A low steel frame carries a pallet deck that is pushed along it by hand, and this member closes each end. It joins two long side beams, 120 mm high, whose webs stand 1,395 mm apart. Their 55 mm flanges point outward, and their ends are sawn at 45°. On its top, two steel blocks, 50 mm wide and 20 thick, stop the deck's shock absorbers. The blocks stand 560 mm either side of the middle, with their centre 35 mm outside the inner face. Each takes about 3.6 kN outward, 19 mm above the top. Nothing may project inward into the deck's path. It works indoors in dust; with four per cell, 800 are made a year.

The corner decides the section. The side beams arrive as channels with sawn 45° ends, so the same 120 × 55 × 8 mm channel meets them web to web and flange to flange. It needs only two mitre cuts, and one bar size serves the stock. No rolled bar has 8 mm all round, though: order UPN 120 for sides and ends alike. Its outside is the same, its web is 7 mm and its tapered flanges are 9 mm at mid-width, which changes the stresses below by less than a tenth.

The web faces inward, 1,395 mm long, and leaves a smooth wall below the deck, which rolls along above the frame's top. The flanges point outward and grow to 1,505 mm at their tips. The upper one gives the stop blocks a 55 mm deep seat, and each block stands 25 to 45 mm from the inner face.

In a hard stop, each 3.6 kN acts 137 mm from a corner. That bends the channel sideways with about 500 N m, or some 42 MPa. Acting 79 mm above mid-height, it also twists the ends, with some 62 MPa of shear. A flat bar would lack this sideways depth.

S235 welds without preheating. The member is painted with the finished frame.

The part in FreeCAD (millimetres):

```python
"""Frame end. It lies along z, with its web from z = 0 to 1395; x is up, with the top at x = 60, and y is outward from the inner face."""

import FreeCAD as App
import Part
from FreeCAD import Vector

FRAME_W = 1505
CHANNEL = (120, 55, 8)
SPAN = FRAME_W - 2 * CHANNEL[1]

length = SPAN
mitre = True

width, height, wall = CHANNEL
points = [(0, 0), (0, length), (height, length + height * mitre), (height, -height * mitre)]
profile = Part.makePolygon([Vector(-width / 2, y, z) for y, z in points + points[:1]])
beam = Part.Face(profile).extrude(Vector(width, 0, 0))

# The channel's hollow, run out past the open side and both ends
hollow = Part.makeBox(width - 2 * wall, height, length + 4 * height,
                      Vector(wall - width / 2, wall, -2 * height))
beam = beam.cut(hollow)

result = beam
Part.show(result)
```
